- Sits between the inner rings of two 30211 taper roller bearings in a link's eye, and sets their preload.
- A 54.98 mm pin with a 2 mm lead chamfer runs through the ring. It is pushed in by hand at final assembly, after the eye has been closed on the bench.
- The inner rings' facing ends are nominally 13.5 mm apart. This differs slightly from pair to pair. Their abutment diameter is 64 mm.
- Round the ring, the eye has a rib of 88 mm bore and 10 mm width, centred between the bearings. The cages reach in from each side and need 4 mm each. The bearings' outer rings are pressed in against the rib, and their bores narrow to about 84 mm there.
- Clamping force through the stack: allow 60 kN.
- Runs in grease.
- 200 a year.

Two things decide this ring: it has to be cut to length for each pair of bearings, and it must wait in line for a pin that comes later.

It is turned from C45 tube to a 55.1 mm bore and 64 mm outside, then faced to the length measured on its own pair, nominally 13.5 mm. The chamfered end faces leave about 645 mm², so 60 kN gives 93 MPa, which C45 bears easily.

Without the pin, a plain ring would drop to the bottom of the eye. A collar of 86 mm diameter therefore rests in the 88 mm rib and lets the ring sink by only 1 mm, which the pin's 2 mm chamfer picks up. The collar is 2 mm wide and stands in the middle, so each cage keeps its 4 mm. It does not pass the 84 mm of an outer ring, though: once the length has been measured with both outer rings pressed in, one of them is drawn out again to let the ring in.

CAD program (CadQuery, mm):

```python
"""Link ring."""

import cadquery as cq

PLAY = 0.1
NIP = 0.04
EYE_HALF = 35
LINK_BEARING = (55, 100, 22.75, 21, 18)
EYE_RIB = 10  # between the cups; it leaves each cage the catalogue's 4 beside the ring's collar
EYE_SEAT = [(LINK_BEARING[1] - NIP, EYE_HALF - EYE_RIB / 2), (88, EYE_HALF)]
LINK_RING = [(64, 5.75), (EYE_SEAT[1][0] - 2, 7.75), (64, 13.5)]  # (diameter, up to z)
BORE = LINK_BEARING[0] + PLAY
LEAD = 0.5

(ring_d, collar_z0), (collar_d, collar_z1), (_, length) = LINK_RING

collar = (
    cq.Workplane("XY")
    .workplane(offset=collar_z0)
    .circle(collar_d / 2)
    .extrude(collar_z1 - collar_z0)
    .edges("%CIRCLE")
    .chamfer(LEAD)
)

result = (
    cq.Workplane("XY")
    .circle(ring_d / 2)
    .extrude(length)
    .union(collar)
    .faces(">Z")
    .workplane()
    .hole(BORE)
    .faces("<Z or >Z")
    .edges()
    .chamfer(LEAD)
)
```
